Square telescopic tubes on a mine vehicle draw in wet and dusty, and each needs something at its mouth to scrape it clean. The moving tube is 60 mm square with corners of 3 mm radius and travels up to 200 mm. It passes a nylon sleeve with a 61 mm square opening, whose outer face has a recess 74.5 mm square and 1.5 mm deep round the same centre. Nothing may stand out of the recess, since other parts pass close by. Eight are needed a year.

The recess allows a flat part 1.5 mm thick, so I cut a square frame from NBR sheet by laser. NBR bears the oil and water on the tube, and there is no mould to pay for.

Outside it is 74 mm square, which drops into the recess with 0.25 mm to spare on each side. That leaves a band 6.5 mm wide on the nylon for the glue.

The opening is 59.5 mm square, so each edge presses on the tube by 0.25 mm. Only 0.75 mm of rubber stands free beyond the sleeve: enough to bend with the stroke, too little to be dragged in under the tube.

The opening's corners have a radius of 2.75 mm, close to the tube's own 3 mm. Sharp corners would leave gaps just where grit collects, and would start tears.

The model, in CadQuery:

```python
"""Wiper."""

import cadquery as cq

INNER = 60
LIGHT_WALL = 1.5  # of the arms' and supports' tubes, which carry no rail
WIPER_T, WIPER_RIM, WIPER_GRIP = 1.5, 7, 0.25

opening = (
    cq.Workplane("YZ")
    .rect(INNER - 2 * WIPER_GRIP, INNER - 2 * WIPER_GRIP)
    .extrude(-WIPER_T)
    .edges("|X")
    .fillet(2 * LIGHT_WALL - WIPER_GRIP)
)

lip = (
    cq.Workplane("YZ")
    .rect(INNER + 2 * WIPER_RIM, INNER + 2 * WIPER_RIM)
    .extrude(-WIPER_T)
    .edges("|X")
    .fillet(2 * LIGHT_WALL)
    .cut(opening)
)

result = lip
```
